In a robot's upper arm, a servo turns the forearm about the arm's axis, 60 degrees each way, through this link. Measured down from the servo horn's face: the horn has an 8 mm H7 centre bore and four M3 threads on a 14 mm circle; two 20 x 32 x 7 bearings fill 3 to 17 mm; below them leads need at least 20 mm of free height to swing in. A cover's web, 1.8 mm thick with a 20.2 mm bore, and then a 2 mm elbow bracket follow, the bracket no lower than 45 mm. Two fixed posts, 9 mm thick, stand 27 mm either side of the axis, solid from 17 to 23 mm, and may serve as stops before the leads are wrung. Bending reaches about 1.6 N m and torque 4 N m; 200 a year.

The bearings must carry the forearm, and the servo should give torque only. I turn the hub from 6061-T6, 42.5 mm long, with a 17 mm seat for the inner rings. Its 23 mm shoulder backs those rings without touching the outer ones.

A 2 mm spigot of 7.99 mm enters the horn's bore and centres the bearings on the servo. Four 3.2 mm holes run the full length, so M3 x 50 screws clamp bracket, hub and horn in one go and still get 5.5 mm of thread.

The 23 mm body is 23.8 mm long, which gives the leads their height. Below it a 20 mm step, 1.7 mm long, centres the cover's web. A step as long as the web is thick, 1.8 mm, would seat the bracket with no squeeze left. The shorter one lets the bracket squeeze the web by 0.1 mm against the body's lower shoulder, and so clamp it. A 6 mm bore lightens the piece.

For the stop, a 4 mm hardened pin is pressed into a radial hole 21.5 mm below the horn and reaches 28 mm from the axis. It meets the posts' solid part at about 76 degrees each way, clear of the working range.

CAD program (FreeCAD, mm):

```python
"""Twist hub. z runs up from its lower end, where the elbow bracket bears; the servo horn's face is at z = 42.5.

Its stop pin points forward (-y), away from the leads, and swings between the two fixed posts.
"""

import math
import FreeCAD as App
import Part
from FreeCAD import Vector

BRACKET_T = 2
TWIST_BLOCK_T = 19
TWIST_HUB_LENGTH = 42.5
RING_WEB = 1.8
WEB_SQUEEZE = 0.1  # the step is so much shorter than the cover's web is thick, so that the elbow bracket clamps the web
HORN_PCD = 14
HORN = 4
HORN_BORE = 8
SPIGOT = 2
DOWEL_HOLE = 3.98
TWIST_PIN_REACH = 28
TWIST_PIN_Z = 21
LEAD_IN, RING_FIT = 0.5, 0.006  # bearing seats are N7 outside, or H7 with retaining compound, and k5 inside
TWIST_SEAT = BRACKET_T + TWIST_BLOCK_T - HORN  # from the horn to the hub's shoulder under its bearings


def turned(profile):
    """A profile of (radius, z) revolved about the z axis."""
    points = [Vector(r, 0, z) for r, z in profile]
    face = Part.Face(Part.makePolygon(points + points[:1]))
    return face.revolve(Vector(0, 0, 0), Vector(0, 0, 1), 360)


def pitch_circle(d, count=4, start=45):
    angles = [math.radians(start + 360 * k / count) for k in range(count)]
    return [(d / 2 * math.cos(a), d / 2 * math.sin(a)) for a in angles]


step_r, body_r, bore_r = 20 / 2, 23 / 2, 6 / 2
seat_r = (20 + RING_FIT) / 2
spigot_r = (HORN_BORE - 0.01) / 2
step_z = RING_WEB - WEB_SQUEEZE
shoulder_z = TWIST_HUB_LENGTH - TWIST_SEAT
top = TWIST_HUB_LENGTH + SPIGOT

hub = turned([
    (bore_r, 0),
    (step_r - LEAD_IN, 0),
    (step_r, LEAD_IN),
    (step_r, step_z),
    (body_r, step_z),
    (body_r, shoulder_z),
    (seat_r, shoulder_z),
    (seat_r, TWIST_HUB_LENGTH - LEAD_IN),  # a bearing's seat behind a spigot has its own
    (seat_r - LEAD_IN, TWIST_HUB_LENGTH),
    (spigot_r, TWIST_HUB_LENGTH),
    (spigot_r, top - LEAD_IN),
    (spigot_r - LEAD_IN, top),
    (bore_r, top),
])

holes = [Part.makeCylinder(3.2 / 2, TWIST_HUB_LENGTH, Vector(x, y, 0)) for x, y in pitch_circle(HORN_PCD)]
holes.append(Part.makeCylinder(DOWEL_HOLE / 2, TWIST_PIN_REACH, Vector(0, -TWIST_PIN_REACH, TWIST_PIN_Z), Vector(0, 1, 0)))

result = hub.cut(holes)
Part.show(result)
```
